Design the top half of a toy quadcopter's airframe, 100,000 a year. Heights are from the seam, where the lower half has a round body of 33.5 mm radius, diagonal arms, and pods of 13.2 mm radius centred 84.9 mm out. Screws of 1.7 mm come up 50 mm out on each arm and 29.2 mm out at left, right and front, through 5.5 mm rims that stand 0.8 mm high and take 3.5 mm bosses; a 1.4 mm one comes up 12.8 mm beyond each rotor axis. On that axis a 5.6 mm bearing tube ends at 9.6 mm and must be held down; a turning 3.9 mm peg rises from it to a propeller hub that starts at 15.5 mm. A 7 mm motor, 11.7 mm inboard, reaches 14.8 mm and mustn't creep up; its leads climb its inboard side and bend over into its top. A guard's 1.4 mm screw enters 10.1 mm beyond the axis. The power switch's plunger is central, 12.2 mm up, with 0.25 mm travel. Expect drops.

The shell has to cover the craft, locate four drives and work a switch, so I mould it in one piece of ABS with 1 mm walls. The cavity forms the outside and the core the bosses within.

Over each bearing tube a 5.7 mm socket centres it, and the shoulder above holds it down. A tower carries on to 15 mm with a 4.2 mm bore, about 0.2 mm clear of the peg all round and 0.5 mm short of the hub. A cap rises to 19.4 mm over the motor; two ribs inside stop the can after 0.3 mm and leave the other side free for its leads.

The power button is a 9 mm tongue cut free in the dome by a 1 mm slot. Its pip stands 0.35 mm above the plunger, so 0.6 mm of bending works the switch. The neck, about 2.6 mm long, bends about its middle, 6.9 mm from the pip's far edge, so it turns by 0.6 / 6.9 = 0.087, or 5 degrees. That strains the plastic by 0.5 x 0.087 / 2.6 = 1.7 %.

The part in CadQuery (millimetres):

```python
"""Upper shell."""

import math
import cadquery as cq

ROTOR_PITCH = 120
ARM = ROTOR_PITCH / math.sqrt(2)  # centre to rotor axis
WALL = 1.0
THIN_WALL = 0.9
DRAFT = 1
BODY_R = 33.5
POD_R = 13.2
DOME_H, DOME_FULL = 13.4, 3.4
BELLY_H, BELLY_FULL = 9.8, 5.5
BLEND_X = 24  # where an arm grows out of the round body
ARM_ROWS = [
    (28, 18.4, 10.1, 3.1, 8.3, 5.0),
    (32, 13.4, 9.6, 2.8, 8.1, 4.4),
    (37, 10.2, 9.1, 2.5, 7.9, 3.8),
    (45, 7.9, 8.4, 2.3, 7.5, 3.2),
    (54, 7.1, 7.7, 2.3, 7.2, 3.0),
    (62, 6.9, 7.3, 2.3, 7.1, 3.2),
    (68, 7.8, 7.5, 2.2, 7.2, 4.0),
    (74, 10.2, 9.1, 2.1, 7.4, 5.0),
    (80, 12.4, 10.8, 2.0, 7.5, 5.8),
    (ARM, POD_R, 11.5, 2.0, 7.5, 6.0),
]
POD_H = ARM_ROWS[-1][2]
DISC_R, DISC_Y, DISC_RISE, DISC_CROWN = 20.5, 6, 0.9, 120
BUTTON_R = 4.5
BUTTON_NECK = 4
BUTTON_ROOT = 6.6
SLOT_W = 1.0
VENT_ROWS = [(25, 12, 62, [(19, 28), (43, 52)]), (28.8, 22, 54, [(28, 33), (41, 46)])]  # radius, groove from and to (degrees off the front), slots
GROOVE_DEPTH = 0.3
PAD_OUTLINE = [(41.3, 6.3), (43.5, 2.6), (54.5, 2.6), (57, 6.1)]
PAD_RISE, PAD_SLOT_X, PAD_SLOT_Y, PAD_SLOT_PITCH, PAD_SLOT_L = 0.4, 49, 4.4, 3.7, 2.2
CAP_X, CAP_R, CAP_TOP_R, CAP_TOP, CAP_ROUND = ARM - 12, 5.8, 5.1, 19.4, 3.2
CAP_SLOT_W, CAP_SLOT_R, CAP_SLOT_Z = 2, 3, 12
TOWER_D, TOWER_BORE, TOWER_TOP = 6.1, 4.3, 15
TOWER_RELIEF_D, TOWER_RELIEF_H = 5.1, 1  # room for the stub of the gate on the turning peg's foot
BIG_SCREW = dict(d=1.7, head=3.2, high=1.41, pilot=1.3, clear=1.9, boss=3.5, bore=3.6)
SMALL_SCREW = dict(d=1.4, head=2.7, high=1.16, pilot=1.1, clear=1.6, boss=3.0, bore=3.0)
PILOT_DEPTH = 4.5
ARM_SCREW_X, SIDE_SCREW_R = 50, 29.2
WELL_RIM = 0.8
SIDE_SCREW_ANGLES = (0, 180, 270)
ARM_ANGLES = (45, 135, 225, 315)
MODULE = 0.3
PINION_TEETH = 11
GEAR_TEETH = 67
CENTRES = MODULE * (PINION_TEETH + GEAR_TEETH) / 2
MOTOR_L = 20
MOTOR_Z = -5.2
MOTOR_LIFT = 0.3
MOTOR_RIB_R = 2.4
TUBE_TOP = 9.6
TUBE_D = 5.6
OUTER_EAR = 12.8
POD_BOSS_D, POD_BOSS_H = 3.6, 4.2  # at the seam; for the 1.4 mm screw that comes up beyond the rotor axis
GUARD_SCREW_R, GUARD_SEAT = 10.1, 8.8
BOARD_T = 1.0
BOARD_Z = 6.2
SWITCH_H = 5
BUTTON_PLAY = 0.35
PIP_D = 2
PIP_Y = -0.6


def polar(r, angle):
    return r * math.cos(math.radians(angle)), r * math.sin(math.radians(angle))


def between(rows, x):
    """The row at x, on a smooth curve through the given rows."""
    k = max(0, min(len(rows) - 2, sum(r[0] <= x for r in rows) - 1))

    def slope(i, j):
        a, b, c = rows[max(i - 1, 0)], rows[i], rows[min(i + 1, len(rows) - 1)]
        if a is b or b is c:
            return (c[j] - a[j]) / (c[0] - a[0])
        return ((b[j] - a[j]) / (b[0] - a[0]) * (c[0] - b[0]) + (c[j] - b[j]) / (c[0] - b[0]) * (b[0] - a[0])) / (c[0] - a[0])

    a, b = rows[k], rows[k + 1]
    h = b[0] - a[0]
    t = (x - a[0]) / h
    return [(1 + 2 * t) * (1 - t) ** 2 * a[j] + t * (1 - t) ** 2 * h * slope(k, j) + t * t * (3 - 2 * t) * b[j] + t * t * (t - 1) * h * slope(k + 1, j) for j in range(1, len(a))]


def post(d, z0, z1, draft=DRAFT):
    """A round boss or hole from z0, where it is d across, widening by its draft toward z1."""
    far = d + 2 * abs(z1 - z0) * math.tan(math.radians(draft))
    low, high = (d / 2, far / 2) if z0 < z1 else (far / 2, d / 2)
    return cq.Workplane(obj=cq.Solid.makeCone(low, high, abs(z1 - z0), cq.Vector(0, 0, min(z0, z1))))


def pilot(size, mouth, depth):
    """The cored hole for a tapping screw, from its mouth to that depth above (or below, if negative)."""
    return post(size["pilot"] - 0.05, mouth + depth, mouth - math.copysign(0.3, depth), 0.6)


def slab(x0, x1, y0, y1, z0, z1, draft):
    """A rib, tab or pocket of that plan at z0, widening by its draft toward z1."""
    grow = 2 * abs(z1 - z0) * math.tan(math.radians(draft))
    return (
        cq.Workplane("XY", origin=((x0 + x1) / 2, (y0 + y1) / 2, z0))
        .rect(abs(x1 - x0), abs(y1 - y0))
        .workplane(offset=z1 - z0)
        .rect(abs(x1 - x0) + grow, abs(y1 - y0) + grow)
        .loft(ruled=True)
    )


def shell_screws():
    return [polar(ARM_SCREW_X, a) for a in ARM_ANGLES] + [polar(SIDE_SCREW_R, a) for a in SIDE_SCREW_ANGLES]


def crown(w, h, full, steps=9):
    """Points (across, up) of a section from its rim to its top. full: 2 is an ellipse, 6 is nearly square."""
    turns = [math.pi / 2 * (k / steps) ** (full / 2) for k in range(steps + 1)]
    rises = [math.sin(t) ** (2 / full) for t in turns]
    return [((w - 0.04 * abs(h) * s) * math.cos(t), h * s) for t, s in zip(turns, rises)]


def hull_row(x, side, inset):
    """Half width, height and fullness of the upper (side 1) or lower (-1) shell at x along an arm, inset from the skin."""
    body = [(k, BODY_R * math.sqrt(left := 1 - (k / BODY_R) ** 2), DOME_H * left ** (1 / DOME_FULL), DOME_FULL, BELLY_H * left ** (1 / BELLY_FULL), BELLY_FULL) for k in range(-3, BLEND_X + 1, 3)]
    rows = body + ARM_ROWS + [(2 * ARM - ARM_ROWS[-2][0], *ARM_ROWS[-2][1:])]
    here, ahead, behind = (between(rows, x + step) for step in (0, 1, -1))
    j = 1 if side > 0 else 3
    return (*(here[i] - inset * math.hypot(1, (ahead[i] - behind[i]) / 2) for i in (0, j)), here[j + 1])


def arm_hull(side, inset):
    """A quarter of the airframe along +x: its share of the body, the arm and the pod."""
    count = 30
    sections = []
    for k in range(count + 1):
        x = ARM * k / count
        w, h, full = hull_row(x, side, inset)
        half = crown(w, side * h, full)
        points = [cq.Vector(x, y, z) for y, z in half] + [cq.Vector(x, -y, z) for y, z in half[-2::-1]]
        top = cq.Edge.makeSpline(points, parameters=list(range(len(points))))
        sections.append(cq.Wire.assembleEdges([top, cq.Edge.makeLine(points[-1], points[0])]))
    reach = ARM + 20
    wedge = cq.Workplane("XY", origin=(0, 0, -30)).polyline([(0, 0), (reach, -reach), (reach, reach)]).close().extrude(60)
    arm = cq.Workplane(obj=cq.Solid.makeLoft(sections)).intersect(wedge)
    near_side = cq.Solid.makeBox(10, 30, 60, cq.Vector(ARM - 5, -30, -30))
    half_section = cq.Face.makeFromWires(sections[-1]).intersect(near_side).Faces()[0]
    pod = cq.Solid.revolve(half_section, 180, cq.Vector(ARM, 0, 0), cq.Vector(ARM, 0, 1))
    return arm.union(cq.Workplane(obj=pod), clean=False, glue=True)


def four_arms(quarter):
    first, *others = (quarter.val().rotate(cq.Vector(0, 0, 0), cq.Vector(0, 0, 1), angle) for angle in ARM_ANGLES)
    return cq.Workplane(obj=first.fuse(*others, glue=True))


def dome(rise):
    """The round body's top, lifted by rise."""
    points = [(r, z + rise) for r, z in crown(BODY_R, DOME_H, DOME_FULL)[3:]]
    start = (points[1][0] - points[0][0], points[1][1] - points[0][1])
    return (
        cq.Workplane("XZ")
        .moveTo(*points[0])
        .spline([*points[1:-1], (0, points[-1][1])], tangents=[start, (-1, 0)], includeCurrent=True)
        .lineTo(0, 2)
        .lineTo(points[0][0], 2)
        .close()
        .revolve(360, (0, 0, 0), (0, 1, 0))
    )


def dome_disc(inset):
    """The raised disc on the dome, with its bevelled rim."""
    ball = (
        cq.Workplane("XY")
        .sphere(DISC_CROWN - inset)
        .rotate((0, 0, 0), (1, 0, 0), -90)
        .translate((0, 0, DOME_H + DISC_RISE - DISC_CROWN))
    )
    rim = (
        cq.Workplane(obj=cq.Solid.makeCone(DISC_R + 4, DISC_R - 4, 8, cq.Vector(0, 0, -4)))
        .rotate((0, 0, 0), (1, 0, 0), -4.5)
        .translate((0, DISC_Y, DOME_H - 1.3 - 1.3 * inset))
    )
    return ball.intersect(rim)


def motor_cap(inset):
    cone = cq.Solid.makeCone(CAP_R - inset, CAP_TOP_R - inset, CAP_TOP - inset - 2, cq.Vector(CAP_X, 0, 2))
    return cq.Workplane(obj=cone).faces(">Z").edges().fillet(CAP_ROUND - inset)


def arm_pads():
    return (
        cq.Workplane("XY", origin=(0, 0, 2))
        .polyline(PAD_OUTLINE)
        .close()
        .extrude(DOME_H)
        .edges("|Z")
        .fillet(0.5)
        .mirror("XZ", union=True)
        .intersect(arm_hull(1, 0).translate((0, 0, PAD_RISE)))
    )


def dome_arcs(arcs, width, z):
    """Curved slots round the disc, on both sides of the front, from z upward."""
    slots = cq.Workplane("XY", origin=(0, DISC_Y, z))
    for r, start, end in arcs:
        inner, outer = r - width / 2, r + width / 2
        for way in (1, -1):
            a, middle, b = (-90 + way * angle for angle in (start, (start + end) / 2, end))
            slots = (
                slots.moveTo(*polar(outer, a))
                .threePointArc(polar(outer, middle), polar(outer, b))
                .tangentArcPoint(polar(inner, b), relative=False)
                .threePointArc(polar(inner, middle), polar(inner, a))
                .tangentArcPoint(polar(outer, a), relative=False)
                .close()
            )
    return slots.extrude(DOME_H)


def upper_skin():
    """The upper shell as a solid, with the slots and holes that open outward."""
    grooves = (
        dome_arcs([row[:3] for row in VENT_ROWS], SLOT_W + 0.4, 8)
        .cut(dome(-GROOVE_DEPTH))
        .union(dome_arcs([(row[0], *slot) for row in VENT_ROWS for slot in row[3]], SLOT_W, 8.8))
    )
    cap_slots = (
        cq.Workplane("XY", origin=(CAP_X, 0, CAP_SLOT_Z))
        .polarArray(CAP_SLOT_R + 2.2, 0, 360, 4)
        .slot2D(4.4, CAP_SLOT_W)
        .extrude(CAP_TOP, taper=-DRAFT)
    )
    cap_hole = cq.Workplane("XY", origin=(CAP_X, 0, CAP_TOP)).circle(0.6).extrude(-1.5)
    pad_slots = (
        cq.Workplane("XY", origin=(PAD_SLOT_X, 0, 3.6))
        .rarray(PAD_SLOT_PITCH, 2 * PAD_SLOT_Y, 3, 2)
        .slot2D(PAD_SLOT_L, SLOT_W)
        .extrude(DOME_H)
    )
    arm = (
        arm_hull(1, 0)
        .union(motor_cap(0))
        .union(arm_pads())
        .union(post(TOWER_D, TOWER_TOP, POD_H - 2).translate((ARM, 0, 0)))
        .union(post(SMALL_SCREW["boss"], GUARD_SEAT, 4).translate((ARM + GUARD_SCREW_R, 0, 0)))
        .cut(pilot(SMALL_SCREW, GUARD_SEAT, -PILOT_DEPTH).translate((ARM + GUARD_SCREW_R, 0, 0)))
        .union(post(POD_BOSS_D, 0, POD_BOSS_H, -DRAFT).translate((ARM + OUTER_EAR, 0, 0)))
        .cut(cap_slots)
        .cut(cap_hole)
        .cut(pad_slots)
    )

    # the slot that frees the power button
    middle = (0, 0, DOME_H - 1)
    root = (0, BUTTON_ROOT / 2, DOME_H - 1)
    keyhole = (
        cq.Workplane("XY", origin=middle)
        .circle(BUTTON_R + SLOT_W)
        .extrude(3)
        .union(cq.Workplane("XY", origin=root).rect(BUTTON_NECK + 2 * SLOT_W, BUTTON_ROOT).extrude(3))
        .cut(cq.Workplane("XY", origin=middle).circle(BUTTON_R).extrude(3))
        .cut(cq.Workplane("XY", origin=root).rect(BUTTON_NECK, BUTTON_ROOT).extrude(3))
        .edges("|Z and >Y")
        .fillet(0.4 * SLOT_W)
    )
    return four_arms(arm).cut(grooves).union(dome_disc(0)).cut(keyhole)


def upper_room():
    """The hollow of the upper shell, round its bosses."""
    side_boss = (
        post(BIG_SCREW["boss"], 0, DOME_H)
        .translate((SIDE_SCREW_R, 0, 0))
        .union(slab(SIDE_SCREW_R + 1.3, BODY_R, -0.45, 0.45, WELL_RIM + 0.3, DOME_H, 0.6))
    )

    arm = arm_hull(1, WALL).union(motor_cap(WALL))
    rib = slab(MOTOR_RIB_R, CAP_R, -0.45, 0.45, MOTOR_Z + MOTOR_L + MOTOR_LIFT, CAP_TOP, 0.6)
    for angle in (45, -45):  # keep the motor down, on the side away from its wires
        arm = arm.cut(rib.rotate((0, 0, 0), (0, 0, 1), angle).translate((ARM - CENTRES, 0, 0)))
    rotor, guard, ear = (ARM, 0, 0), (ARM + GUARD_SCREW_R, 0, 0), (ARM + OUTER_EAR, 0, 0)
    arm = (
        arm.cut(post(TUBE_D + 2 * WALL, TUBE_TOP - 1.2, POD_H).translate(rotor))  # centres the bearing tube and holds it down
        .union(post(TUBE_D + 0.1, TUBE_TOP, TUBE_TOP - 2, 6).translate(rotor))
        .union(post(TOWER_BORE - 0.1, TOWER_TOP + 1, TUBE_TOP - 1, 0.6).translate(rotor))
        .union(post(TOWER_RELIEF_D, TUBE_TOP + TOWER_RELIEF_H, TUBE_TOP).translate(rotor))
        .union(post(TOWER_RELIEF_D, TUBE_TOP + TOWER_RELIEF_H, TUBE_TOP + 2 * TOWER_RELIEF_H, -45).translate(rotor))
        .cut(post(SMALL_SCREW["boss"] + 0.2, GUARD_SEAT - PILOT_DEPTH - THIN_WALL, POD_H).translate(guard))
        .cut(post(SMALL_SCREW["boss"] + 0.2, 0, POD_H).translate(ear))
        .union(post(SMALL_SCREW["pilot"] - 0.05, POD_BOSS_H + 0.2, 0, 0.6).translate(ear))
        .cut(post(BIG_SCREW["boss"], 0, DOME_H).translate((ARM_SCREW_X, 0, 0)))
    )

    room = four_arms(arm).union(dome_disc(WALL))
    for angle in SIDE_SCREW_ANGLES:
        room = room.cut(side_boss.rotate((0, 0, 0), (0, 0, 1), angle))
    for x, y in shell_screws():
        room = room.union(post(BIG_SCREW["pilot"] - 0.05, PILOT_DEPTH, 0, 0.6).translate((x, y, 0)))
    pip = post(PIP_D, BOARD_Z + BOARD_T + SWITCH_H + BUTTON_PLAY, DOME_H + 1)  # presses the switch
    return room.cut(pip.translate((0, PIP_Y, 0)))


result = upper_skin().cut(upper_room())
```
